Four of these hold a 3.6 kg transformer upright in a sheet-steel case, two at each end face of its laminated core; when the case is jerked upward they carry 106 N between them. Measured from the floor's upper face and the core's end face, M5 core bolts come through at 14 and 90 mm height, the core's top lies at 99.5 mm, and an M4 floor screw stands 17 mm out from the core. The coil's flange comes within 10 mm of the bolt line on one side, a 6 mm wire bundle has to be tied clear above the core's top edge, and 12,000 are needed a year.

One strip can do all three jobs: hold the core, stand on the floor and carry the wires. It is stamped from 1.9 mm mild steel, bent twice in a progressive die and zinc plated.

The strip is 16 mm wide, so it stays 2 mm clear of the coil's flange. Two 5.5 mm holes take the core bolts, and a 4.5 mm hole in the foot takes the floor screw.

Each bracket carries 106 / 4 = 26.5 N. On the 16 mm from upright to screw that is 425 N mm, and even across the screw hole, where 11.5 mm of width is left, the stress is at most 425 / 6.9 = 61 MPa. The steel yields at 140 MPa or more.

At the top the strip bends back over the core as a ledge, 5.5 mm above the laminations, with a 4.5 mm hole for a cable tie. Both bends have an inside radius equal to the thickness.

The part in build123d (millimetres):

```python
"""Core bracket. Its top is a ledge over the core, to which the loom is tied."""

from build123d import *

M4_CLEAR = 4.5
M5_CLEAR = 5.5
EI = 114
LIMB = EI / 6
WINDOW_H = EI / 2
BOLT_Z = (WINDOW_H + LIMB) / 2
CORE_RISE = 52
BRACKET_T, BRACKET_W, BRACKET_BEND, BRACKET_HOLE, LEDGE_HOLE = 1.9, 16, 1.9, 17, 8
LEDGE_Z = CORE_RISE + BOLT_Z + 16
BRACKET_PATH = [(-LEDGE_HOLE - 6, LEDGE_Z), (BRACKET_T / 2, LEDGE_Z), (BRACKET_T / 2, BRACKET_T / 2), (BRACKET_HOLE + 8, BRACKET_T / 2)]


def bent(path, thickness, radius):
    """Section of a sheet whose middle follows path, with that inside radius."""
    with BuildSketch() as section:
        with BuildLine():
            FilletPolyline(*path, radius=radius + thickness / 2)
        trace(line_width=thickness)
    return section.sketch


with BuildPart() as bracket:
    extrude(Plane.XZ * bent(BRACKET_PATH, BRACKET_T, BRACKET_BEND), BRACKET_W / 2, both=True)
    with Locations(Plane.YZ * Pos(0, CORE_RISE)), GridLocations(0, 2 * BOLT_Z, 1, 2):
        Hole(M5_CLEAR / 2)
    with Locations((BRACKET_HOLE, 0), (-LEDGE_HOLE, 0, LEDGE_Z)):
        Hole(M4_CLEAR / 2)

result = bracket.part
```
